- Trailing wheel under the tail of a 9 kg robotic mower; it must roll and swivel without marking the lawn.
- Runs on a fixed 6 mm stainless pin, whose axis is 45 mm above the ground.
- The fork's legs are 35 mm apart at the pin. Above, the fork leaves a radius of 47 mm free round the pin.
- Speed: about 95 rpm for 90 minutes at a time.
- Load: some 15 N in use, 265 N in a shock.
- Mud, sand and wet grass; nobody will oil it.
- 60,000 a year.

No oil and plenty of grit speak for a plain plastic hub on the steel pin. PP runs on stainless steel without grease, takes up no water, and mud falls off it. The bore widens toward its ends, so a new hub rests on the pin only near its middle, until it has worn in. If just 5 mm of it carries, the hub sees 265 / (6 x 5) = 8.8 MPa on average in a shock; PP yields at about 30 MPa.

The wheel is 90 mm across and 32 mm wide, to spread the load on soft turf. The tread is slightly crowned and rounded at its edges, so it turns on the spot without digging in. The hub is 34.2 mm long, a little wider than the tread, so only the hub rubs on the fork, with about 0.4 mm to spare on each side.

A solid wheel of this width would sink and cool slowly. Hub and rim are joined by a 3.2 mm web with six ribs on each side. The mould parts in the middle plane. The bore is 6.2 mm there and widens toward both ends, so that each half's pin draws out.

The model, in FreeCAD:

```python
"""Caster wheel, drawn lying on its side: the pin's axis is z, and z = 0 is the wheel's middle plane."""

import math
import FreeCAD as App
import Part
from FreeCAD import Vector

LEAST_DRAFT = math.tan(math.radians(0.6))
CASTER_D = 90
CASTER_W = 32
CASTER_PIN_D = 6
FORK_Y = 17.5


def outline(corners):
    """A polygon of corners (radius, z[, corner radius]) in the XZ plane."""
    points = [Vector(c[0], 0, c[1]) for c in corners]
    count = len(points)
    rounds = []
    for k, corner in enumerate(corners):
        tip = points[k]
        a = (tip - points[k - 1]).normalize()
        b = (points[(k + 1) % count] - tip).normalize()
        radius = corner[2] if corner[2:] else 0
        half_turn = a.getAngle(b) / 2
        leg = radius * math.tan(half_turn)
        middle = tip + (b - a).normalize() * (radius * (1 / math.cos(half_turn) - 1))
        rounds.append((tip - a * leg, middle, tip + b * leg, radius))
    edges = []
    for k, (start, middle, end, radius) in enumerate(rounds):
        if radius:
            edges.append(Part.Arc(start, middle, end).toShape())
        edges.append(Part.LineSegment(end, rounds[(k + 1) % count][0]).toShape())
    return Part.Wire(edges)


def turned(profile):
    """A profile (radius, z[, corner radius]) turned about the z axis."""
    return Part.Face(outline(profile)).revolve(Vector(0, 0, 0), Vector(0, 0, 1), 360)


def rib(x0, x1, z0, z1, root=2):
    """A rib from x0 to x1 that stands on z0 and thins toward z1."""
    sections = []
    for z, inset in ((z0, 0), (z1, abs(z1 - z0) * LEAST_DRAFT)):
        left, right, side = x0 + inset, x1 - inset, root / 2 - inset
        sections.append(Part.makePolygon([
            Vector(left, -side, z),
            Vector(right, -side, z),
            Vector(right, side, z),
            Vector(left, side, z),
            Vector(left, -side, z),
        ]))
    return Part.makeLoft(sections, True, True)


def make_caster_wheel():
    r, half, hub, hole = CASTER_D / 2, CASTER_W / 2, FORK_Y - 0.4, CASTER_PIN_D / 2 + 0.1
    side = [(hole + 0.5, hub), (6.3, hub), (6.6, 1.6), (r - 4.2, 1.6, 1), (r - 3.9, half), (r - 2.2, half), (r - 0.8, half - 4, 8)]
    wheel = turned([(hole, 0), (hole + 0.18, hub - 0.4), *side, (r, 0, 60), *[(p[0], -p[1], *p[2:]) for p in side[::-1]], (hole + 0.18, 0.4 - hub)])
    ribs = []
    for way in (-1, 1):
        spoke = rib(5.5, r - 2.5, 0, way * (half - 6), 2)
        ribs += [spoke.rotated(Vector(0, 0, 0), Vector(0, 0, 1), 60 * k) for k in range(6)]
    return wheel.fuse(ribs).removeSplitter()


result = make_caster_wheel()
Part.show(result)
```
